We need 300 connections a year between the upright relief port of a cryopump and a relief valve that lies on its side. With the port's face and axis as datum, the lower end passes through a flange 6.5 mm thick with a 15.2 mm bore, then centres a 15 mm O-ring in a step 1.5 deep and enters a 15.5 mm bore below that; the upper end enters a socket of 15.2 mm bore, 4 mm deep, whose mouth is 38 mm from the port axis on a horizontal line 40.5 mm above the face. Both ends are joined vacuum-tight, and the inside sees high vacuum in service and gas at up to 20 kPa above atmosphere while venting.

A right-angle turn in clean vacuum is best made without a joint in the corner, so this is one piece of stainless 304 tube, bent once through 90 degrees. Its 15 mm outside diameter slides into both 15.2 mm bores and locates itself for welding.

The bend radius is 30 mm, two tube diameters. It starts 10.5 mm above the port face, which leaves 4 mm of straight tube over the flange for the weld. At the other end 12 mm is straight: 4 mm in the socket and 8 mm bare. The lower end runs 3 mm past the port face, through the O-ring and 1.5 mm into the port's bore.

The wall is 1.5 mm. Bending stretches its outer side by 7.5 / 30 = 25%, so about 1.2 mm remains there. Atmosphere on an evacuated tube stresses the wall by only 0.1 × 15 / (2 × 1.5) = 0.5 MPa. The 12 mm bore carries the vented gas.

CAD program (build123d, mm):

```python
"""Elbow."""

from build123d import *

SPIGOT = 3
ELBOW_D, ELBOW_WALL, ELBOW_BEND, ELBOW_RISE, ELBOW_REACH, ELBOW_SOCKET = 15, 1.5, 30, 40.5, 38, 4
ELBOW_LINE = [(0, -SPIGOT), (0, ELBOW_RISE), (ELBOW_REACH + ELBOW_SOCKET, ELBOW_RISE)]
line = ELBOW_LINE
radius = ELBOW_BEND
d = ELBOW_D
wall = ELBOW_WALL

with BuildPart() as part:
    with BuildLine(Plane.XZ) as path:
        FilletPolyline(*line, radius=radius)
    with BuildSketch(Plane((line[0][0], 0, line[0][1]))):
        Circle(d / 2)
        Circle(d / 2 - wall, mode=Mode.SUBTRACT)
    sweep(path=path.wire())

result = part.part
```
